A servo motor's holding brake sits at its rear end and needs a cover that a fitter can take off to reach it. Measure z rearward from the cover's joint face.

- The housing in front is 142 mm square. Its spigot is 131.94 mm across, 7 mm long, and carries an O-ring.
- Four M5 threads in the housing lie on a 165 mm circle at 45°.
- Brake parts reach a radius of 61.5 mm up to z = 45, and screw heads a radius of 59.3 mm up to z = 48.
- The shaft's 20 mm tail turns up to z = 50.
- The motor may end at most 117 mm behind the joint.
- Sealing is IP65; the cover carries no load but knocks.
- 400 are needed a year.

A deep, closed cap at 400 a year suits a sand casting in A356, poured mouth down over a core. Only the joint face, the spigot bore and the screw holes are machined.

The outside is 142 mm square at the joint, with 1° of draft. The inside is round, 129 mm at its mouth with 2° of draft, and clears the brake by at least 1.4 mm all round. The bore for the spigot is 132 mm, which leaves 5 mm of wall at the middle of each flat.

The flat part of the floor lies at z = 51. Carried across the middle, it would clear the turning tail by only 1 mm, too little for a cast face. A hollow round boss, 18 mm high, opens that to 19 mm.

The screws stand in the solid corners, outside the O-ring, so their holes need no seal. Their heads sink 8 mm into the rear face.

The part in CadQuery (millimetres):

```python
"""Rear cover."""

import math
import cadquery as cq

FRAME = 142
CORNER_R = 10
MOUNT_PCD = 165
SPIGOT_H = 7
LEAD_IN = 0.5
DRAFT, POCKET_DRAFT, CAST_R = 1, 2, 3
COVER_BORE = 132
COVER_L, COVER_EDGE_R = 56, 1.5
BOSS_D, BOSS_TOP_D, BOSS_H, BOSS_R = 108, 92, 18, 4
COVER_WALL, COVER_ROOM_D = 5, 129
COVER_CBORE, COVER_CBORE_H = 10, 8
CLEAR = {3: 3.4, 4: 4.5, 5: 5.5, 6: 6.6}  # ISO 273


def section(points, radii=None):
    """A closed outline; radii rounds the corners, by their number in the list."""
    outline = cq.Sketch().polygon([*points, points[0]])
    for corner, radius in (radii or {}).items():
        nearest = cq.selectors.NearestToPointSelector((*points[corner], 0))
        outline = outline.vertices(nearest).fillet(radius).reset()
    return outline


def turned(points, radii=None):
    """Half a section (radius, z), revolved about z."""
    return cq.Workplane("XZ").placeSketch(section(points, radii)).revolve(360, (0, 0, 0), (0, 1, 0))


def cover_room():
    """The cover's cast inside."""
    room, lean = COVER_ROOM_D / 2, math.tan(math.radians(POCKET_DRAFT))
    floor, top = COVER_L - COVER_WALL, COVER_L + BOSS_H - COVER_WALL
    inside = [(0, 0), (room, 0), (room - lean * floor, floor), (BOSS_D / 2 - 3, floor), (BOSS_TOP_D / 2 - 3, top), (0, top)]
    return turned(inside, {2: CAST_R, 3: CAST_R, 4: CAST_R})


def cover_block():
    """The cover's cast outside."""
    floor, top = COVER_L - COVER_WALL, COVER_L + BOSS_H
    boss = [(0, floor), (BOSS_D / 2 + 4, floor), (BOSS_D / 2 + 4, COVER_L), (BOSS_D / 2, COVER_L), (BOSS_TOP_D / 2, top), (0, top)]
    return (
        cq.Workplane("XY")
        .placeSketch(cq.Sketch().rect(FRAME, FRAME).vertices().fillet(CORNER_R).reset())
        .extrude(COVER_L, taper=DRAFT)
        .faces(">Z")
        .edges()
        .fillet(COVER_EDGE_R)
        .union(turned(boss, {3: CAST_R, 4: BOSS_R}))
    )


def cover_bore():
    mouth = COVER_BORE / 2
    return [(mouth + LEAD_IN, 0), (mouth, 3 * LEAD_IN), (mouth, SPIGOT_H + 1)]


result = (
    cover_block()
    .cut(cover_room())
    .cut(turned([(0, 0), *cover_bore(), (0, SPIGOT_H + 1)]))
    .copyWorkplane(cq.Workplane("XY", origin=(0, 0, COVER_L)))
    .polarArray(MOUNT_PCD / 2, 45, 360, 4)  # screws in the rear face
    .cboreHole(CLEAR[5], COVER_CBORE, COVER_CBORE_H)
)
```
